- End rib of a detachable drone wing, standing upright against the fuselage.
- Datum: the wing's nose at the joint face; distances are aft / up, in mm.
- Skins: a cambered section, 371 mm chord and 52 mm thick inside, pitched 1.3° nose-up.
- Tubes, which must slide as the skins grow: 32 mm at 122 / 17, 18 mm at 221 / 12 and 22 mm at 167 / 6. The last rises outward by 1.2°.
- Power plug: 20 mm square, at 194 / 11.
- Two 8 mm studs from the fuselage, near 86 / 18 and 242 / 6, enter 14 mm sockets with 20 mm flanges on the rib's outboard face. An M4 hand screw from above crosses each stud, 4.5 mm from the joint face.
- Load: about 180 N from the largest tube; 20 N pulling the wing off.
- Quantity: 240 a year.

The hand screws set the thickness. Each runs down inside the rib, 4.5 mm from the joint face, so 9 mm plywood puts it in the middle. A 4.2 mm hole leaves 2.4 mm of wood on either side. The outline and all flat openings are laser-cut; only these two holes are drilled, from the top edge.

The tube holes are 0.15 mm over size, so the tubes slide. The hole for the rising tube is opened to 22.3 mm, because over 9 mm the tube climbs 0.2 mm. The 180 N load gives 180 / (32 x 9) = 0.6 MPa on the wood.

The studs' sockets go through 14.1 mm holes and bear on the outboard face, so a pull on the wing presses their flanges against wood. Four lightening holes, up to 24 mm, use the free areas near nose and tail.

The model, in CadQuery:

```python
"""Wing root rib.

The origin is the wing's nose in the middle of the rib's thickness, 4.5 mm outboard of the joint face.
y runs aft along the chord and z up across it, so both are pitched 1.3 degrees against the brief's level distances.
"""

import math
import cadquery as cq

UPPER, LOWER = 1, -1
SKIN = 0.95
GLUE = 0.1
LIP = 0.5
ROOT_X, WING_ROOT_RIB = 160, 9

WING_ROWS = ((0, 0, 371, 52), (1460, 77, 338, 31))  # x, leading edge, trailing edge, thickness inside the skins
CAMBER = 0.04  # NACA 4414 to 4412
WING_AT, DIHEDRAL, INCIDENCE = (161, 528, 323), 1.2, 1.3
WING_SCREW_Y = (611, 773)
WING_SCREW = (4, 25)
STUD_DEPTH = 19
STUD_SOCKET = (14, 20)
MAIN_JOINER = (650, 340, 30)
REAR_JOINER = (749, 335, 16)
SPAR_TUBE, WING_PLUG = (167, 10, 22), (722, 334)
PLUG = 20
LIGHTENED = (28, 58, 272, 298)
WING_FRAME = cq.Location(WING_AT, (0, 1, 0), -DIHEDRAL) * cq.Location((0, 0, 0), (1, 0, 0), -INCIDENCE)
ROOT_PLACE = cq.Location((ROOT_X + WING_ROOT_RIB / 2, *WING_AT[1:]), (1, 0, 0), -INCIDENCE)


def point(place, *at):
    return cq.Vector(*(place * cq.Location(cq.Vector(*at))).toTuple()[0])


def way(place, *along):
    return point(place, *along) - point(place, 0, 0, 0)


def end_way(points):
    """The direction in which a curve through the points ends."""
    a, b, c = (cq.Vector(*p) for p in points[-3:])
    return (a - b * 4 + c * 3) * 0.5


def ordinate(u, thickness, camber, side):
    """A NACA four-digit section of chord 1."""
    half = 5 * thickness * (0.2969 * math.sqrt(u) - 0.126 * u - 0.3516 * u ** 2 + 0.2843 * u ** 3 - 0.1036 * u ** 4)
    return camber * ((0.8 * u - u * u) / 0.16 if u < 0.4 else (0.2 + 0.8 * u - u * u) / 0.36) + side * half


def panel_row(x):
    """Leading edge, trailing edge and thickness over chord, inside the skins."""
    root, tip = WING_ROWS
    t = (x - root[0]) / (tip[0] - root[0])
    lead, trail, thickness = (a + (b - a) * t for a, b in zip(root[1:], tip[1:]))
    lead, trail = lead + SKIN, trail - SKIN - LIP
    return lead, trail, thickness / (trail - lead)


def panel_z(x, y, side):
    """The height of a skin's inner face."""
    lead, trail, thickness = panel_row(x)
    u = min(max((y - lead) / (trail - lead), 0), 1)
    return (trail - lead) * ordinate(u, thickness, CAMBER, side) + side * LIP * u


def wing_screw_seat(y):
    """Where a wing screw's head bears on the upper skin, over the middle of the root rib."""
    x = WING_ROOT_RIB / 2
    before, at, after = (point(WING_FRAME, x, along, panel_z(x, along, UPPER)) for along in (y - WING_AT[1] + step for step in (-1, 0, 1)))
    pitch = math.degrees(math.atan2(after.z - before.z, after.y - before.y))
    return cq.Location((ROOT_X + x, at.y, at.z), (1, 0, 0), pitch) * cq.Location((0, 0, SKIN + 0.05))


def in_rib(start, along):
    """Where a line crosses the rib, in its sketch."""
    a, d = point(ROOT_PLACE.inverse, *start), way(ROOT_PLACE.inverse, *along)
    at = a - d * (a.x / d.x)
    return at.y, at.z


def rib_outline(place, thickness):
    """The upper and lower edges of a rib inside both skins, from the nose to where it gets too thin."""

    def corners(y):
        return [point(place, face * thickness / 2, y, 0) for face in (-1, 1)]

    def height(y, side):
        return side * (min(side * (panel_z(p.x, p.y, side) - p.z) for p in corners(y)) - GLUE)

    def behind(y):
        return min(p.y - panel_row(p.x)[0] - 0.6 for p in corners(y))

    nose = 0
    for _ in range(5):
        nose -= behind(nose)
    end = nose + 30
    while height(end + 1, UPPER) - height(end + 1, LOWER) > 3.5:
        end += 1
    ys = [nose + (end - nose) * (1 - math.cos(k * math.pi / 24)) for k in range(1, 13)]
    middle = -point(place, 0, 0, 0).z
    return [[(nose, middle), *[(y, height(y, side)) for y in ys]] for side in (UPPER, LOWER)]


place = WING_FRAME.inverse * ROOT_PLACE
x = point(place, 0, 0, 0).x

# the holes for the wing's tubes
tubes = [((0, y, z), (1, 0, 0), d + 2) for y, z, d in (MAIN_JOINER, REAR_JOINER)]
tubes.append((point(WING_FRAME, 0, *SPAR_TUBE[:2]).toTuple(), way(WING_FRAME, 1, 0, 0).toTuple(), SPAR_TUBE[2]))
holes = []
for start, along, d in tubes:
    slant = math.atan2(math.hypot(along[1], along[2]), along[0])
    holes.append((in_rib(start, along), d / math.cos(slant) + WING_ROOT_RIB * math.tan(slant) + 0.15))

# the lightening holes that fit
for y in LIGHTENED:
    top, under = (panel_z(x, y, side) for side in (UPPER, LOWER))
    d = min(round(top - under - 12), 24)
    if d >= 8 and all(abs(y - at[0]) > (d + other) / 2 + 5 for at, other in holes):
        holes.append(((y, (top + under) / 2), d))

# the sockets for the studs, against the ends of their screws
for y in WING_SCREW_Y:
    stud = point(wing_screw_seat(y), -WING_ROOT_RIB / 2, 0, -STUD_DEPTH)
    holes.append((in_rib(stud.toTuple(), (1, 0, 0)), STUD_SOCKET[0] + 0.1))

top, under = rib_outline(place, WING_ROOT_RIB)
rise = cq.Vector(0, (top[1][1] - under[1][1]) / 2)
parameters = list(range(len(top)))
plate = (
    cq.Workplane("YZ")
    .spline(under[::-1], tangents=[end_way(under) * -1, rise], parameters=parameters, scale=False)
    .spline(top, tangents=[rise, end_way(top)], parameters=parameters, scale=False)
    .close()
)
for at, d in holes:
    plate = plate.moveTo(*at).circle(d / 2)

radius = 0.5
side = PLUG + 0.2 - 2 * radius
plug_window = cq.Workplane("YZ").moveTo(*in_rib((0, *WING_PLUG), (1, 0, 0))).rect(side, side).offset2D(radius)
plate = plate.newObject(plug_window.vals()).toPending().extrude(WING_ROOT_RIB / 2, both=True)

for y in WING_SCREW_Y:
    screw = cq.Workplane("XY").circle(WING_SCREW[0] / 2 + 0.1).extrude(-STUD_DEPTH)
    plate = plate.cut(cq.Workplane(obj=screw.val().moved(ROOT_PLACE.inverse * wing_screw_seat(y))))

result = plate
```
